A suction cup rides on an 8 mm rod that sinks 10 mm against a spring, and this part is the fixed guide around rod and spring. From its foot (z = 0), a 16 H7 clamp 10 mm high grips it at either z = 0 to 10 or 25 to 35; the rod's foot stops against its underside, and a cap on the rod comes down over its upper end, with a skirt 12 mm deep and 16.5 mm in bore, and lands on its top at full stroke. The rod runs in plain bushes 8 x 10 x 10 mm, the spring is 12 mm across and 9.9 mm long when solid, and the cup's lip, 112 mm up, can see 5.3 N sideways. Needed: 600 a year.

The clamp fixes the outside at 15.97 mm, so everything else has to nest inside. I turn the tube from 6061, with outside, spring bore and bush seats in one chucking, which keeps them in line.

The length is 49 mm. At full stroke the skirt's edge is then at 49 - 12 = 37 mm, 2 mm above the higher clamp.

The lower 30 mm is bored 10 H7 for two bushes, one at each end of that bore, with their centres 20 mm apart. The side load puts 5.3 x (112 - 5) / 20 = 28 N on the upper bush, or 0.35 MPa on 8 x 10 mm.

The upper 19 mm is opened to 12.5 mm for the spring. At full stroke the cap closes this room, so the spring is still 19 mm long and far from solid. The wall there is 1.7 mm.

CAD program (CadQuery, mm):

```python
"""Stem shank."""

import cadquery as cq

CLAMP_BORE = 16
SHANK_D, SHANK_L = CLAMP_BORE - 0.03, 49
SPRING_BORE, SPRING_BORE_DEPTH = 12.5, 19
BUSH_D = 10

shank = (
    cq.Workplane("XY")
    .circle(SHANK_D / 2)
    .extrude(SHANK_L)
    .edges("%CIRCLE")
    .chamfer(0.5)
    .faces(">Z")
    .workplane()
    .cboreHole(BUSH_D, SPRING_BORE, SPRING_BORE_DEPTH)  # H7 for the bushes
    .edges(cq.selectors.RadiusNthSelector(0))
    .chamfer(0.3)
)

result = shank
```
